Facing the seated operator of a wire bonder, this console front carries two flat control panels and three sockets for heated workholders, and is wiped with alcohol; we build 200 a year. Taking radii from an upright axis at the operator's seat and heights from the deck it stands on, the panels (196 × 112 × 2 mm) are centred 68 mm up at about 1,185 mm, 10.3° to either side, and lean back 7.5°, while the rear cover's 3 mm roof, 664 mm wide, arrives at 1,222 mm, some 132 mm up, and needs support there. The sockets, with threads of 14, 18 and 12 mm, sit 33 mm apart, 31 mm up and 1,180 mm back; their plugs, 20 mm across and 45 mm long, must pass under a moving table whose underside is 39 mm up and whose edge comes back to 1,135 mm, and a column stands behind them from 1,211 mm. It reaches 62 mm to the left of the middle and 44 mm to the right. Each panel is held by four M3 studs, 186 × 80 mm apart, and the front by four M4 screws down through the deck: two at 1,209 mm, 130 mm to either side of the middle, and two at 1,205 mm, 274 mm to either side.

Curved face, flat panels and sloping sockets in one piece 660 mm wide call for a moulding, but 200 a year don't pay for a steel mould. I chose vacuum-cast polyurethane, 3 mm thick, but 6.3 mm along the top, and painted.

The sockets decide the middle. A level plug would reach 31 + 10 = 41 mm, and the table's underside is at 39. They therefore sit in a dish that looks 6° down: 45 mm out, the plug's axis has dropped 4.7 mm, which leaves 2.7 mm.

Each panel lies in a flat recess. Over half its length the face curves by 98² / (2 × 1,185) = 4 mm, so the panel is sunk 1 mm at its middle and about 5 mm at its ends. The 176 × 98 mm opening leaves a land of 10 mm at the ends and 7 mm above and below.

Along the top, a ledge runs 8 mm behind the seam and carries the rear cover's edge. The back is open for wiring, and foot and top are notched for the column.

The model, in build123d:

```python
"""Bezel. +x points to the operator, +y to the operator's right. The axis at the seat stands at x = 1007, y = 0, and the deck lies at z = 70."""

import math
from functools import cache
from build123d import *

def tan(angle):
    return math.tan(math.radians(angle))


def both(places):
    """Each place and its mirror image across the middle plane."""
    return [(u, side * v) for u, v in places for side in (-1, 1)]


def corners(u, v):
    return both([(-u, v), (u, v)])


LEFT, RIGHT = SIDES = (-1, 1)
CLEAR = {2: 2.4, 2.5: 2.9, 3: 3.4, 4: 4.5, 5: 5.5, 6: 6.6, 8: 9}  # ISO 273, medium
DECK_TOP = 70
ARC_X, SEAM_R, SEAM_GAP, BEZEL_FOOT_R, BEZEL_LEAN, BEZEL_SWEEP = 1007, 1222, 1, 1175, 7.5, 15.75
CONSOLE_WALL, CONSOLE_EDGE = 3, 4
ROOF_AT, ROOF_RISE = (-183, 100, 202), (0.035, 0.02)  # a point of the roof, and its rise forward and outward
BROW_AT, BROW_RISE = (-211, 100, 201), (-0.012, 0.0285)  # the same for the bezel's top
COVER_LAP = 8
COVER_LAP_SWEEP = 15
COVER_PLAY = 0.3
PEDESTAL_X, PEDESTAL_HALF = -164, 80
WELL_X, WELL_HALF = (-366, -180), 72  # the opening that the column rises through
PANEL, PANEL_Z, PANEL_SWEEP, PANEL_SUNK = (196, 112, 2), 138, 10.3, 1
PANEL_OPENING, PANEL_STUDS = (176, 98), corners(93, 40)
BEZEL_SCREWS = both([(-195, 130), (-166, 274)])
SOCKET_X, SOCKET_Z, SOCKET_Y, SOCKET_D = -173, 101, (-33, 0, 33), (14, 18, 12)  # thermocouple, heater, workholder motor
DISH_LEAN, DISH_HALF, DISH_FLARE = 6, 56, (13, 20)  # the sockets' face looks a little down, so that plugs to 24 across pass under the table
DISH = Pos(SOCKET_X, 0, SOCKET_Z) * Rot(0, DISH_LEAN, 0)
ADD = Mode.ADD
CUT = Mode.SUBTRACT
X, Y, Z = (1, 0, 0), (0, 1, 0), (0, 0, 1)
DOWN = (0, 0, -1)
WAYS = {"x": X, "y": Y, "z": Z}


def across(axis, at):
    return {"x": Plane.YZ.offset(at), "y": Plane.XZ.offset(-at), "z": Plane.XY.offset(at)}[axis]


def outline(points):
    """A polygon; a third number rounds that corner."""
    with BuildSketch() as sketch:
        Polygon(*[p[:2] for p in points], align=None)
        for p in points:
            if len(p) > 2:
                fillet(sketch.vertices().sort_by_distance((*p[:2], 0))[0], p[2])
    return sketch.sketch


def oblong(us, vs, r=0):
    return outline([(u, v, r) if r else (u, v) for u, v in ((us[0], vs[0]), (us[1], vs[0]), (us[1], vs[1]), (us[0], vs[1]))])


def discs(d, places=((0, 0),)):
    with BuildSketch() as sketch:
        with Locations(*places):
            Circle(d / 2)
    return sketch.sketch


def pull(sketch, axis, span, mode=ADD):
    extrude(across(axis, min(span)) * sketch, amount=max(span) - min(span), dir=WAYS[axis], mode=mode)


def block(xs, ys, zs, r=0, mode=ADD):
    pull(oblong(xs, ys, r), "z", zs, mode)


def holes(d, axis, span, places=((0, 0),)):
    pull(discs(d, places), axis, span, CUT)


def half(size):
    return -size / 2, size / 2


def roof(point, rise, inset):
    return Plane(origin=Vector(point) - Vector(0, 0, inset), z_dir=(-rise[0], -rise[1], 1))


def off_middle(edges):
    return [e for e in edges if e.center().Y > 1]


def panel_place(side):
    """The middle of a control panel's face: x to the operator's right, y up the slope."""
    radius = BEZEL_FOOT_R + (PANEL_Z - DECK_TOP) * tan(BEZEL_LEAN) + PANEL_SUNK
    return Pos(ARC_X, 0, PANEL_Z) * Rot(0, 0, -side * PANEL_SWEEP) * Pos(-radius, 0, 0) * Rot(0, -BEZEL_LEAN, 0) * Plane.YZ.location


def bezel_body(inset):
    """The right half of the bezel. Its top is as thick as the rear cover and the ledge under it."""
    foot, seam, floor, top = BEZEL_FOOT_R + inset, SEAM_R - SEAM_GAP / 2 + inset, DECK_TOP + inset, 230
    lean = lambda z: foot + (z - DECK_TOP) * tan(BEZEL_LEAN)
    with BuildPart() as body:
        section = outline([(ARC_X - lean(floor), floor), (ARC_X - lean(top), top), (ARC_X - seam, top), (ARC_X - seam, floor)])
        revolve(Plane.XZ * section, Axis((ARC_X, 0, 0), DOWN), BEZEL_SWEEP - math.degrees(inset / SEAM_R))
        face, shoulder = PEDESTAL_X - inset, PEDESTAL_HALF - 0.4 * inset
        pull(outline([(face, 0), (face, shoulder, 8 - inset), (face - 30, shoulder + 30), (face - 30, 0)]), "z", (floor, top))
        split(bisect_by=roof(BROW_AT, BROW_RISE, inset and inset + CONSOLE_WALL + COVER_PLAY), keep=Keep.BOTTOM)
        radius = lambda e: math.hypot(e.center().X - ARC_X, e.center().Y)
        rims = {*body.faces().sort_by(Axis.Z)[-1].edges(), *body.faces().sort_by(Axis.Y)[-1].edges()}
        fillet([e for e in off_middle(rims) if radius(e) < seam - 1 and e.center().Z > floor + 1], CONSOLE_EDGE - inset)
        recess = lambda grow: panel_place(RIGHT) * Pos(0, 0, -PANEL[2] - inset) * oblong(half(PANEL[0] + 2 * grow), half(PANEL[1] + 2 * grow), 3 + grow)
        loft([recess(inset + 0.6), Pos(20, -1.8, 1.3) * recess(inset + 3)], ruled=True, mode=CUT)
        flat, (deep, flare) = DISH_HALF + 0.3 * inset, DISH_FLARE
        extrude(DISH * outline([(-inset, -1), (deep - inset, -1), (deep - inset, flat + flare), (-inset, flat)]), amount=100, both=True, mode=CUT)
    return body.part


@cache
def make_bezel():
    seam = ARC_X - SEAM_R
    with BuildPart() as ledge:
        revolve(Plane.XZ * oblong((seam - COVER_LAP, seam + 2), (170, 240)), Axis((ARC_X, 0, 0), DOWN), COVER_LAP_SWEEP)
        split(bisect_by=roof(ROOF_AT, ROOF_RISE, CONSOLE_WALL + COVER_PLAY), keep=Keep.BOTTOM)
        split(bisect_by=roof(BROW_AT, BROW_RISE, 2 * CONSOLE_WALL + COVER_PLAY), keep=Keep.TOP)
    with BuildPart() as part:
        add(bezel_body(0))
        add(bezel_body(CONSOLE_WALL), mode=CUT)
        add(ledge.part)
        extrude(panel_place(RIGHT) * oblong(*map(half, PANEL_OPENING), 4), amount=-10, mode=CUT)
        extrude(panel_place(RIGHT) * discs(CLEAR[3], PANEL_STUDS), amount=-10, mode=CUT)
        mirror(about=Plane.XZ)
        block(WELL_X, half(2 * WELL_HALF), (60, 240), 8, CUT)
        holes(CLEAR[4], "z", (60, DECK_TOP + 5), BEZEL_SCREWS)
        for y, d in zip(SOCKET_Y, SOCKET_D):
            extrude(DISH * (across("x", 0) * discs(d + 0.5, [(y, 0)])), amount=CONSOLE_WALL + 1, both=True, mode=CUT)
    return part.part


result = make_bezel()
```
